- Encloses the shoulder drive of a ceiling-hung robot on three sides, and carries the lid and the sockets.
- Datum: shoulder axis, underside of the mounting flange (z 0). The flange is 17 mm thick, with edges at y −74 and 125.5 and M4 threads in both at x ±45, z 8.5. Its ears run out past x ±63 from y −56 back.
- The lid, 2 mm thick, closes the top and the +x side. M3 screws at y −56 and 108, z 35, 125 and 215, and on top at x −49, y 20 and 80.
- Two connectors in the back at x ±40, z 180: cut-out 74 × 24 mm, M3 screws on 86 × 17.5 mm.
- A key must reach two belt-tension screws from behind, at x ±48, z 51.
- The drive fills x ±56 and y up to 124. Height limit z 277.
- Indoors; bears only the lid, the connectors, their cables, a cable bracket (M3 screws in the back at x ±12, z 208) and an earth stud (in the back at x −50, z 110). 200 a year.

The housing bears little, but it needs many accurate holes. At 200 a year, 2 mm DC01 sheet, laser-cut and bent, gives them without tooling.

One blank makes the front, left and back walls, 204 mm deep and 232 mm high. The front and back turn in again on the open side as 28 mm hems, which take the lid's six side screws. An 11 mm hem along the top of the left wall has two tongues for the upper ones. Two millimetres of sheet hold only four turns of an M3 thread, so these holes and the connectors' are 4.2 mm, for clinch nuts.

The back wall's inside lies at y 126, half a millimetre off the flange. That takes up the scatter of the bends, and a shim fills what is left. The walls end 0.5 mm above the ears. Two 5 mm holes in the back let the key through to the tension screws.

CAD program (build123d, mm):

```python
"""Base housing. Left wall, front and back, with hems that carry the lid."""

import functools
import math
from types import SimpleNamespace as Sizes
from build123d import *

CLEAR = {2.5: 2.9, 3: 3.4, 4: 4.5, 5: 5.5, 6: 6.6, 10: 11}  # ISO 273 medium
CLINCH = {3: Sizes(hole=4.2, d=6.3, high=1.5)}
DRILL_POINT = 140
SHEET, BEND = 2, 1.5  # steel sheet and its inner bend radius
SHEET_GAP = 0.5
LINK_1 = 315
SHOULDER, ELBOW = 32.5, -89
BASE = Sizes(half=63, front=-76, back=128, high=234, hem=28, lid_hem=11, lug=(21, 16), key_hole=5)
FLANGE = Sizes(half=86, ear=-56, thick=17, bolt_x=75, bolt_y=(-42, 112), dowel=8, dowel_y=35)  # four M10 and two dowels
HOUSING_SCREW_X = 45
LID_SCREW_Y, LID_SCREW_Z, LID_TOP_Y = (-56, 108), (35, 125, 215), (20, 80)
SOCKET = Sizes(x=40, z=180, long=96, wide=30, pitch=(86, 17.5), window=(74, 24), deep=16)  # size 16A housings, upright, 50 apart for their levers
BASE_BRACKET = Sizes(y=62, z=198, half=22, span=(178, 222), foot=22, screw=(12, 208))
EARTH = Sizes(flange=(-52, 31), housing=(-50, 110), lid=(20, 140), arm=(0, -28), deck=(-182, 25))
SERVO_750 = Sizes(side=80, pilot=70, circle=90, screw=6, flange=8, shaft=19, reach=35, key=6, gear=0, stator=84, brake=0, encoder=24, plug=8, plug_z=72)
SERVO_400 = Sizes(side=60, pilot=50, circle=70, screw=5, flange=6, shaft=14, reach=30, key=5, gear=0, stator=66, brake=0, encoder=22, plug=8, plug_z=44)
T5 = Sizes(pitch=5, tooth=2.65, high=1.2, under=0.42, back=1.0, depth=1.95)  # DIN 7721; under: from the pitch line to the pulley's tips
PULLEY_750 = Sizes(belt=T5, teeth=32, wide=16, bore=19, key=6, hub=36, hub_long=7.5, screw=5, screw_long=6, drop=25.5)
PULLEY_400 = Sizes(belt=T5, teeth=24, wide=10, bore=14, key=5, hub=30, hub_long=7.5, screw=4, screw_long=6, drop=21.5)
J1 = Sizes(cover_d=146, cover_t=9, ring_d=142, ring_t=20, spline_d=109, spline_t=12, out_d=115, out_t=9, spacer_t=13,
           outer_circle=132, inner_circle=100, arm_circle=77, screw=5, ring_screw=40, out_screw=40, cup=80, hat=116, out_pilot=87, boss=68,
           shaft=45, bore=35, bearing=58, seal=55, sleeve=(33, 27.5), sleeve_tip=31, pulley_circle=40, teeth=40, belt=340, servo=SERVO_750, pulley=PULLEY_750,
           seat=17, rail=(14, 30), rail_y=48, plate=(84, 112, 8), plate_screw=(6, 45), servo_screw=16, pulley_screw=22, jack=(4, 20))
J2 = Sizes(cover_d=114, cover_t=8, ring_d=110, ring_t=16, spline_d=85, spline_t=8, out_d=90, out_t=9, spacer_t=15,
           outer_circle=102, inner_circle=77, arm_circle=69, screw=4, ring_screw=35, out_screw=35, cup=61, hat=89, out_pilot=66, boss=60,
           shaft=40, bore=29, bearing=52, seal=50, sleeve=(28, 24), sleeve_tip=26.4, pulley_circle=35, teeth=32, belt=280, servo=SERVO_400, pulley=PULLEY_400,
           seat=14, rail=(9, 21), rail_y=34.5, plate=(64, 78, 7), plate_screw=(5, 35), servo_screw=12, pulley_screw=16, jack=(3, 10))
INNER_PROUD = 2  # the crossed-roller bearing's inner ring stands out of its outer one
RING_SCREWS, OUT_SCREWS, PULLEY_SCREWS, RAIL_PITCH = 12, 16, 4, 40
SPIGOT = 1.5
BOSS = 5
BOSS_DOWN = 3.5
INPUT_BEARING, SEAL, CORD = 7, 4, 1.5  # 6809 C3 and 6808 C3, lip seals, O-rings
PULLEY_RECESS = 2
ARM_DOWEL = (5, 10, 67.5)
ARM_SCREW_ANGLES = (-45, -22.5, 22.5, 45)
ARM = Sizes(half=61, high=58, side_r=70, corner_r=7, tip=68, root=(77, 69))
TOOL_Z = -119
VACUUM = Sizes(d=26.5, collar=(10, 3.5), neck=7, cone=10, top=-12, low=-52, ring=3, nose=(10, 7.3), flower_z=-22.5, flower=(4, 10, 1.6), flower_deep=3, label=(12, -36))
VACUUM_INSIDE = Sizes(spigot=(16, 4.5), recess=5.5, seat=-19.5, ejector=(6, 10), seals=(-13, -18.5), outlet=4, duct=(6, 3), pad=(9.8, 2, 4), nest=1)
CAPACITOR = Sizes(wide=7, thick=4.5, high=7, leads=5, lead_long=5)
UP = (0, 0, 1)
PLUS_X = (1, 0, 0)
PLUS_Y = (0, 1, 0)
MINUS_Y = (0, -1, 0)
CUT = Mode.SUBTRACT


def tan(degrees):
    return math.tan(math.radians(degrees))


def polar(r, degrees):
    return r * math.cos(math.radians(degrees)), r * math.sin(math.radians(degrees))


def ring(d, count, z, first=0, at=(0, 0)):
    """Evenly spaced spots on a circle."""
    return [(at[0] + x, at[1] + y, z) for x, y in (polar(d / 2, first + 360 * k / count) for k in range(count))]


def grid(xs, ys, z):
    return [(x, y, z) for x in xs for y in ys]


def both(size, about=0):
    return about - size, about + size


def level(spots, z):
    return [(x, y, z) for x, y, _ in spots]


def pitch_radius(belt, teeth):
    return teeth * belt.pitch / (2 * math.pi)


def centres(belt, length, small, large):
    """The distance between two pulleys that a belt of this length spans."""
    free = length - belt.pitch * (small + large) / 2
    step = pitch_radius(belt, large) - pitch_radius(belt, small)
    return (free + math.sqrt(free ** 2 - 8 * step ** 2)) / 4


for j in (J1, J2):
    j.hat_z = -j.cover_t
    j.ring_z = j.hat_z - j.ring_t
    j.seam_z = j.ring_z - INNER_PROUD
    j.out_z = j.ring_z - j.spline_t
    j.spacer_z = j.out_z - j.out_t
    j.arm_z = j.spacer_z - j.spacer_t
    j.plate_z = j.seat + j.rail[1]
    j.servo_z = j.plate_z + j.plate[2]
    j.belt_z = j.servo_z - j.pulley.drop
    j.pulley_z = both(j.pulley.wide / 2 + 1, j.belt_z)
    j.shaft_top = j.pulley_z[0] + PULLEY_RECESS
    j.sleeve_top = j.pulley_z[1] + 5
    j.span = centres(T5, j.belt, j.pulley.teeth, j.teeth)
    j.race = j.spline_d + 1
    j.pulley_bore = j.sleeve_tip + 1
    j.sleeve_flange = j.seal + 6
    j.top_bearing_z = j.hat_z - SPIGOT
    j.low_bearing_z = j.out_z + SPIGOT - INPUT_BEARING
    j.ring_spots = ring(j.outer_circle, RING_SCREWS, j.ring_z, 15)
    j.out_spots = ring(j.inner_circle, OUT_SCREWS, j.arm_z + j.screw + 0.5, 180 / OUT_SCREWS)
    j.arm_spots = [(*polar(j.arm_circle / 2, side + angle), 0) for side in (0, 180) for angle in ARM_SCREW_ANGLES]
    j.dowel_spot = [(*polar(j.arm_circle / 2, ARM_DOWEL[2]), 0)]
    j.pulley_spots = ring(j.pulley_circle, PULLEY_SCREWS, j.pulley_z[1], 45)
    j.servo_spots = ring(j.servo.circle, 4, j.plate[2], 45)
    j.slot_spots = grid(both(RAIL_PITCH / 2), both(j.rail_y), j.plate[2])
    j.jack_spots = [(j.plate[0] / 2, y, j.plate[2] / 2) for y in both(j.rail_y)]
    j.grooves = [(pilot / 2 + 0.3, pilot / 2 + 0.3 + 1.4 * CORD) for pilot in (j.hat, j.out_pilot)]
HOUSING_SCREWS = [[(x, y, FLANGE.thick / 2) for x in both(HOUSING_SCREW_X)] for y in (BASE.front, BASE.back)]
LID_SIDE_SCREWS = [(BASE.half, y, z) for y in LID_SCREW_Y for z in LID_SCREW_Z]
LID_TOP_SCREWS = grid([-BASE.half + BASE.lug[0] - 7], LID_TOP_Y, BASE.high)
SOCKET_SCREWS = [(x, BASE.back, z) for middle in both(SOCKET.x) for x in both(SOCKET.pitch[1] / 2, middle) for z in both(SOCKET.pitch[0] / 2, SOCKET.z)]
BASE_BRACKET_SCREWS = [(x, BASE.back, BASE_BRACKET.screw[1]) for x in both(BASE_BRACKET.screw[0])]
KEY_HOLES = [(x, BASE.back, J1.plate_z + J1.plate[2] / 2) for x in both(J1.rail_y)]
PAD_Z = VACUUM.low - VACUUM.ring - VACUUM.nose[1]
CAPACITOR_Z = PAD_Z - VACUUM_INSIDE.pad[1] + VACUUM_INSIDE.nest
FLANGE_Z = 2 * ARM.high - J1.arm_z - J2.arm_z - TOOL_Z - CAPACITOR_Z + CAPACITOR.high + CAPACITOR.lead_long  # puts the lowest lead on z = 0


def outline(points):
    """A closed outline through (x, y), or (x, y, radius) at a rounded corner."""
    flat = [p[:2] for p in points]
    if sum(a[0] * b[1] - b[0] * a[1] for a, b in zip(flat, flat[1:] + flat[:1])) < 0:
        flat.reverse()
    with BuildSketch() as sketch:
        Polygon(*flat, align=None)
        for x, y, radius in (p for p in points if len(p) == 3):
            fillet(sketch.vertices().sort_by_distance((x, y, 0))[0], radius)
    return sketch.sketch


def rectangle(x, y, radius=0):
    corners = [(x[0], y[0]), (x[1], y[0]), (x[1], y[1]), (x[0], y[1])]
    return outline([(*c, radius) for c in corners] if radius else corners)


def half_section(points):
    """Half of a turned section through (r, z), or (r, z, chamfer)."""
    corners = []
    for before, here, after in zip(points[-1:] + points[:-1], points, points[1:] + points[:1]):
        at = Vector(here[:2])
        if len(here) == 3:
            corners += [tuple(at + (Vector(other[:2]) - at).normalized() * here[2])[:2] for other in (before, after)]
        else:
            corners.append(here)
    return Plane.XZ * outline(corners)


def pad(sketch, low, high, plane=Plane.XY, mode=Mode.ADD, taper=0):
    extrude(plane.offset(low) * sketch, amount=high - low, dir=plane.z_dir, taper=taper, mode=mode)


def facing(spots, way):
    return [Location(Plane(origin=spot, z_dir=way)) for spot in spots]


@functools.cache
def hole_shape(steps, point):
    """The room of a hole down from z = 0: (diameter, depth) corners, ending flat or in the drill's point."""
    d, depth = steps[-1]
    tip = depth + point * d / 2 / tan(DRILL_POINT / 2)
    with BuildPart() as hole:
        revolve(half_section([(0, 0), *((d / 2, -z) for d, z in steps), (0, -tip)]), Axis.Z)
    return hole.part


HOLE_TABLE = []  # the holes cut so far, as a drawing lists them


def holes(spots, way, steps, point=False, kind="stepped"):
    """Holes that open toward way at each spot."""
    shape = hole_shape(tuple(steps), point)
    HOLE_TABLE.append(Sizes(kind=kind, spots=spots, way=way, steps=steps, blind=point, shape=shape))
    with Locations(*facing(spots, way)):
        add(shape, mode=CUT)


def drilled(spots, way, d, depth, blind=False):
    holes(spots, way, [(d, 0), (d, depth)], blind, "drilled")


FLIP = Rot(0, 180, 0)
BASE_AT = Pos(0, 0, FLANGE_Z)
ARM1_AT = BASE_AT * Location((0, 0, J1.arm_z - ARM.high), (0, 0, SHOULDER - 90))
ELBOW_AT = ARM1_AT * Pos(LINK_1, 0, 0)
ARM2_AT = ELBOW_AT * Location((0, 0, J2.arm_z - ARM.high), (0, 0, ELBOW))
for j, fixed, arm, behind, plug in ((J1, BASE_AT, ARM1_AT, 90, -90), (J2, ELBOW_AT, ARM2_AT, 180, 0)):
    j.at, j.out_at = fixed, arm * Pos(0, 0, ARM.high - j.arm_z)
    j.plate_at = fixed * Rot(0, 0, behind) * Pos(j.span, 0, j.plate_z)
    j.servo_at = j.plate_at * Pos(0, 0, j.plate[2]) * Rot(0, 0, plug)
    j.pulley_at = j.servo_at * Pos(0, 0, -j.pulley.drop)
    j.belt_at = j.plate_at * Pos(0, 0, j.belt_z - j.plate_z) * Rot(0, 0, 180)
    j.jack_tops = [(RAIL_PITCH / 2 + j.plate_screw[0] / 2 + j.jack[1], y, z) for _, y, z in j.jack_spots]
    j.o_rings = [(2 * groove[0] + 0.4, CORD) for groove in j.grooves]
    j.input_bearing = (j.shaft, j.bearing, INPUT_BEARING)
    j.bearings_at = [j.at * Pos(0, 0, z) for z in (j.top_bearing_z, j.low_bearing_z)]
    j.seals_at = [j.at * Pos(0, 0, BOSS - SEAL), j.at * Pos(0, 0, j.spacer_z - BOSS_DOWN + SEAL) * FLIP]

left, right, top, outer = -BASE.half, BASE.half - SHEET, BASE.high - SHEET, BEND + SHEET
front, back = BASE.front, BASE.back
section = outline([(right, front + BASE.hem), (right, front, outer), (left, front, outer), (left, back, outer), (right, back, outer),
                   (right, back - BASE.hem), (right - SHEET, back - BASE.hem), (right - SHEET, back - SHEET, BEND), (left + SHEET, back - SHEET, BEND),
                   (left + SHEET, front + SHEET, BEND), (right - SHEET, front + SHEET, BEND), (right - SHEET, front + BASE.hem)])
hem = outline([(left, top - outer), (left, top, outer - 0.001), (left + BASE.lid_hem, top), (left + BASE.lid_hem, top - SHEET),
               (left + SHEET, top - SHEET, BEND - 0.001), (left + SHEET, top - outer)])
with BuildPart() as housing:
    pad(section, 0, top)
    for x, start in (((left, left + outer), FLANGE.ear - 5), ((right - outer, right), front)):  # the walls clear the flange's ears
        pad(rectangle(x, (start, back)), 0, FLANGE.thick + SHEET_GAP, mode=CUT)
        pad(rectangle(x, (front, back)), top - outer, top, mode=CUT)
    pad(hem, -back + 2 * outer, -front - 2 * outer, Plane.XZ)
    for y in LID_TOP_Y:
        pad(rectangle((left + BASE.lid_hem, left + BASE.lug[0]), both(BASE.lug[1] / 2, y)), top - SHEET, top)
    for spots, way in zip(HOUSING_SCREWS, (MINUS_Y, PLUS_Y)):
        drilled(spots, way, CLEAR[4], SHEET)
    drilled([(right, y, z) for _, y, z in LID_SIDE_SCREWS], PLUS_X, CLINCH[3].hole, SHEET)
    drilled(level(LID_TOP_SCREWS, top), UP, CLINCH[3].hole, SHEET)
    drilled(SOCKET_SCREWS, PLUS_Y, CLINCH[3].hole, SHEET)
    drilled([(EARTH.housing[0], back, EARTH.housing[1])], PLUS_Y, 4, SHEET)
    drilled(KEY_HOLES, PLUS_Y, BASE.key_hole, SHEET)  # a key reaches the belt's jack screws here
    drilled(BASE_BRACKET_SCREWS, PLUS_Y, CLEAR[3], SHEET)
    for x in both(SOCKET.x):
        pad(rectangle(both(SOCKET.window[1] / 2, x), both(SOCKET.window[0] / 2, SOCKET.z), 2), -back, SHEET - back, Plane.XZ, CUT)

result = housing.part
```
